Coolant must not get in where a motor's rear cap meets its housing. Please design the seal for that joint, to IP65.

Both faces are flat, machined aluminium: the cap's flange is 90 mm across, the other face 91 mm. A 60 mm pilot stands in the middle, 4 mm high. Four M4 screws pass through the joint on a 79 mm circle, 90° apart, and end in blind threads. Neither face has a groove, and the cap has no hard stop, so the screws alone set the squeeze.

The joint is opened whenever the encoder is serviced. It gets warm and meets oil and coolant. 2,500 a year.

Without a groove an O-ring has no seat, so a flat gasket covers the whole face. NBR stands oil and coolant, and a simple rule die cuts it from sheet.

It is 90 across, flush with the cap, and its 61 bore drops over the pilot with half a millimetre to spare, so the pilot centres it during fitting. The four 4.5 mm holes lie within the band, which leaves 6.75 mm of rubber between each hole and the inside.

The sheet is 1 mm thick and is meant to be squeezed to 0.8, or 20%. With no stop in the joint, that depends on even tightening, so the screws need a set torque.

CAD program (build123d, mm):

```python
"""Cap gasket."""

from math import cos, radians, sin
from build123d import *

GASKET_T = 1
CLEARANCE = {2.5: 2.9, 3: 3.4, 4: 4.5, 5: 5.5, 6: 6.6}  # ISO 273 medium
DIAGONALS = (45, 135, 225, 315)
CAP_PILOT_D = 60
CAP_FLANGE_D = 90
CAP_CIRCLE = 79
CAP_GASKET_BORE = CAP_PILOT_D + 1


def polar(r, angle, z=0):
    return (r * cos(radians(angle)), r * sin(radians(angle)), z)


def around(circle, angles, z=0):
    return [polar(circle / 2, a, z) for a in angles]


outside = CAP_FLANGE_D
bore = CAP_GASKET_BORE
thickness = GASKET_T
holes = around(CAP_CIRCLE, DIAGONALS)
hole_d = CLEARANCE[4]

with BuildPart() as part:
    with BuildSketch():
        Circle(outside / 2)
        Circle(bore / 2, mode=Mode.SUBTRACT)
        if holes:
            with Locations(holes):
                Circle(hole_d / 2, mode=Mode.SUBTRACT)
    extrude(amount=thickness)

result = part.part
```
